The acetal handle of a tooth key is driven onto a square steel tang. This screw keeps it there while the key is pulled and twisted by hand.

- The tang's end is tapped M3, with 6 mm of full thread and a 7.5 mm deep drilling.
- The handle has a round recess, 10.2 mm across. As the grip is rounded, it is 2 mm deep along the crest and 0.3 mm at the two edges beside it. The tang's end lies 0.05 mm below its floor.
- The square hole in that floor is 6 mm wide, or 8.5 mm over its corners.
- The screw must first nip the handle and then stop on steel, so that the plastic isn't crushed.
- It must stand no higher than the grip's crest, as the palm rests there.
- A plain screwdriver must undo it, in keeping with a tool of about 1800.
- 200 a year; dry, indoors.

The head has to cover a hole of 8.5 mm over the corners inside a 10.2 mm recess, far wider than a stock M3 head. So I turn the screw from C45 and blacken it.

The head is 10 mm across and 2 mm high, level with the grip's crest. Its flat underside squeezes the handle by 0.05 mm and then seats on the tang. The top is domed by 1.2 mm for the palm; where the grip falls away, about 0.4 mm of the rim shows.

The shank is 5.5 mm long. A 0.9 mm relief under the head lets it seat fully, and about 4.6 mm of thread is left, one and a half diameters. The tip stays 0.5 mm inside the tapped length.

The slot is 0.9 mm wide and 1 mm deep, which leaves 1 mm of head below it.

The model, in FreeCAD:

```python
"""Tang screw."""

import math

import FreeCAD as App
import Part
from FreeCAD import Vector

TANG_HEAD = (10, 2, 1.2, 1)
DRIVER_W = 0.9
SCREW_D, SCREW_PITCH, SCREW_L = 3, 0.5, 5.5  # M3
RELIEF = 0.9  # behind each thread


def shank(d, pitch, length, top=0):
    """A threaded shank as (radius, height), from its relief under a shoulder to its tip."""
    r, root = d / 2, d / 2 - 0.7 * pitch
    return [(root, top), (root, top - RELIEF), (r, top - RELIEF), (r, top - length + 0.7 * pitch), (root, top - length), (0, top - length)]


def domed(d, height, dome, below):
    """A turned piece with a domed head on z = 0, and the outline below it."""
    radius = ((d / 2) ** 2 + dome**2) / (2 * dome)
    half = math.asin(d / 2 / radius) / 2
    middle = Vector(radius * math.sin(half), 0, height - radius * (1 - math.cos(half)))
    apex = Vector(0, 0, height)
    rim = Vector(d / 2, 0, height - dome)
    arc = Part.Arc(apex, middle, rim).toShape()
    outline = Part.makePolygon([rim, *[Vector(r, 0, z) for r, z in [(d / 2, 0), *below]], apex])
    profile = Part.Face(Part.Wire([arc, *outline.Edges]))
    return profile.revolve(Vector(0, 0, 0), Vector(0, 0, 1), 360)


below = shank(SCREW_D, SCREW_PITCH, SCREW_L)

d, height, dome, slot = TANG_HEAD
driver_slot = Part.makeBox(2 * d, DRIVER_W, height, Vector(-d, -DRIVER_W / 2, height - slot))
screw = domed(d, height, dome, below).cut(driver_slot)

result = screw
Part.show(result)
```
